At the lower end of a robot's arm, a tool for 10 kg tilts by 90°, driven by an air cylinder. Needed: the body that joins arm, pivot and cylinder. Origin at the pivot; y to the rear, z up, x across, in mm.

- Arm: a tube with its front face at y = 6 and its lower end at z = 240. M6 threads on 44 (x) by 40 about z = 275, two 6 mm dowels at x = ±22, z = 275, each within 0.025 of its place and standing out by 12.
- Tilting block: 49.8 wide, bushed for a 12 mm pin.
- Cylinder: 64 square from z = 71.5 to 187, axis at y = 31; hangs by an eye 49.8 wide on a 10 mm pin at (31, 215), its lower end swings up to 5° to the rear; pushes 960 N.
- The tool plate, 100 wide, ends its swing 35 below the pivot when level and 35 in front of it when tilted. Both ends must be adjustable.
- Two air lines pass to the tool, with room for two more.
- 300 a year.

One piece from arm to pivot keeps both pins parallel. I mill it from 6061-T6, 72 mm wide: the profile with the cylinder's bed from the side, then the fork from behind.

A 50 mm slot takes the tilting block and the cylinder's eye between lugs 11 mm thick. Both pins are pressed into the lugs. Between them the body shrinks to a web 17 mm thick in front of the cylinder, 2 mm clear of it. The cylinder's push tries to bend this web, most at the tilted end, where it presses the tool plate against the stop screws and the cylinder leans by 2°: at the web's lower end 960 N x 48 mm = 46 N m, about 13 MPa.

At the top the body laps the tube's front face, where the dowels fix its place. Their holes are 6.03 mm, which leaves an m6 dowel only about 0.02 mm of play. The tube's dowels may be 0.05 mm out in spacing, so in two round holes the pair could bind. The hole at x = 22 is therefore a slot along x, 6.03 by 6.3 mm and 13 mm deep from the lapped face, which gives its dowel about 0.29 mm of play that way.

Stop screws set the swing: two M6 in the front face for the tilted end, and two M5 in ears behind the pivot for the level one. Four cross holes through the web, tapped M5 at both ends, serve as air ports, so the tool's lines can start on either side.

The part in CadQuery (millimetres):

```python
"""Wrist body."""

import math
import cadquery as cq


def grid(width, height, u=0, v=0):
    """The four corners of a hole pattern about (u, v)."""
    return [(u + a * width / 2, v + b * height / 2) for a in (-1, 1) for b in (-1, 1)]


def row(first, pitch, count):
    return [first + pitch * k for k in range(count)]


def sides(points):
    """The points and their mirror images in the first coordinate."""
    return [(s * u, v) for s in (-1, 1) for u, v in points]


PITCH = {3: 0.5, 4: 0.7, 5: 0.8, 6: 1, 8: 1.25, 10: 1.5, 12: 1.75, 16: 2, 20: 2.5}
CLEARANCE = {3: 3.4, 4: 4.5, 5: 5.5, 6: 6.6, 8: 9, 10: 11, 16: 18, 20: 22}
PIN_PRESS = -0.03
GUIDES = {  # profile rail guides of size 15 and 20; bore: the rail's bolt holes, which are ordered within 0.3 of their places over its whole length
    15: dict(rail_h=12.5, seat=7, height=24, width=34, length=57, holes=(26, 26), screw=4, bore=4.5),
    20: dict(rail_h=17.5, seat=9, height=30, width=44, length=77, holes=(36, 32), screw=5, bore=6),
}
LEAD_IN = 0.5
COLUMN_D = 36
TUBE_FROM = -225
TUBE_Y = COLUMN_D / 2 + GUIDES[20]["height"]
PIVOT = (0, 42, -465)
WRIST_W, WRIST_GAP, WRIST_FRONT, WRIST_BACK, WRIST_TOP, WRIST_WEB = 72, 50, -20, 18, 310, 35
WRIST_SCREWS, WRIST_DOWELS, WRIST_WAIST = grid(44, 40, 0, 275), sides([(22, 275)]), -3
WRIST_SLIP = 0.03  # on the dowels of the arm's tube, which stand in jig-drilled holes
WRIST_SLOT_L, WRIST_SLOT_DEPTH = 6.3, 13  # the second dowel stands in a slot along the line of both, and only clocks the body
LEVER, LEVER_ANGLE, EYE_Z = 50.5, 52, 215
ROD_PIN = (LEVER * math.cos(math.radians(LEVER_ANGLE)), LEVER * math.sin(math.radians(LEVER_ANGLE)))
EYE_PIN = (ROD_PIN[0], EYE_Z)
PIVOT_D = 12
LINK_PIN_D = 10
FLIP_BODY = (71.5, 187)
FLIP_STOPS, LEVEL_STOPS, LEVEL_EAR = sides([(30.5, 28)]), sides([(30.5, 30)]), (37, -20, -4)  # screws that set both ends of the swing
AIR_PORTS = [(-11, z) for z in row(125, 18, 4)]


def outline(corners):
    """A closed sketch; a corner's third number is its radius."""
    flat = cq.Sketch().polygon([c[:2] for c in corners + corners[:1]])
    for c in corners:
        if len(c) > 2:
            flat = flat.vertices(cq.selectors.NearestToPointSelector((c[0], c[1], 0))).fillet(c[2]).reset()
    return flat


def pocket(x0, x1, z0, z1, r, y0, y1):
    """A block with its edges along Y rounded."""
    return (
        cq.Workplane("XY")
        .box(x1 - x0, y1 - y0, z1 - z0, centered=False)
        .edges("|Y")
        .fillet(r)
        .translate((x0, y0, z0))
    )


lap, tube_end = TUBE_Y - PIVOT[1], TUBE_FROM - PIVOT[2]
reach, low, high = LEVEL_EAR
corners = [(WRIST_FRONT, low, 18), (reach, low, 2), (reach, high, 3), (WRIST_BACK, high, 8.5), (WRIST_BACK, FLIP_BODY[0] - 30, 20), (WRIST_WAIST, FLIP_BODY[0] - 9, 20),
           (WRIST_WAIST, EYE_Z - 14, 8.5), (EYE_PIN[0] + 15, EYE_Z - 14, 12), (EYE_PIN[0] + 15, tube_end - 10, 6),
           (lap, tube_end - 10, 8.5), (lap, WRIST_TOP), (WRIST_FRONT + 4, WRIST_TOP), (WRIST_FRONT + 4, tube_end + 4, 20), (WRIST_FRONT, tube_end - 8, 20)]

right = cq.Workplane("YZ", origin=(WRIST_W / 2, 0, 0))
left = cq.Workplane("YZ", origin=(-WRIST_W / 2, 0, 0))
front = cq.Workplane("XZ", origin=(0, WRIST_FRONT, 0))
back = cq.Workplane("ZX", origin=(0, lap, 0))  # its coordinates are z, x
ear = cq.Workplane("XY", origin=(0, 0, high))

body = left.placeSketch(outline(corners)).extrude(WRIST_W)
body = body.cut(pocket(-WRIST_GAP / 2, WRIST_GAP / 2, -40, tube_end + 2, 9, 2, 60))  # room for the flip block and the cylinder's eye
body = body.cut(pocket(-WRIST_GAP / 2, WRIST_GAP / 2, -40, WRIST_WEB, 9, WRIST_FRONT, 2))

# pin seats with a lead-in
for d, pin in ((PIVOT_D + PIN_PRESS, (0, 0)), (LINK_PIN_D + PIN_PRESS, EYE_PIN)):
    body = body.copyWorkplane(right).pushPoints([pin]).cskHole(d, d + 2 * LEAD_IN, 90)

body = body.copyWorkplane(front).pushPoints(WRIST_SCREWS).hole(CLEARANCE[6])
# tapped 13 deep, and drilled three pitches further
body = body.copyWorkplane(front).pushPoints(FLIP_STOPS).cboreHole(6 - PITCH[6], 6, 13, 13 + 3 * PITCH[6])
body = body.copyWorkplane(ear).pushPoints(LEVEL_STOPS).hole(5)

# the second dowel's hole is drilled for the slot's cutter; its lead-in is wider than the slot
for d, (u, v) in zip((6 + WRIST_SLIP, 5.8), WRIST_DOWELS):
    body = body.copyWorkplane(back).pushPoints([(v, u)]).cskHole(d, d + 2 * LEAD_IN, 90)
(u, v), half = WRIST_DOWELS[1], (6 + WRIST_SLIP) / 2
body = body.cut(pocket(u - WRIST_SLOT_L / 2, u + WRIST_SLOT_L / 2, v - half, v + half, 2.9, lap - WRIST_SLOT_DEPTH, lap))

body = body.copyWorkplane(right).pushPoints(AIR_PORTS).cboreHole(4.2, 5, 8)
body = body.copyWorkplane(left).pushPoints(AIR_PORTS).circle(5 / 2).cutBlind(8)

result = body
```
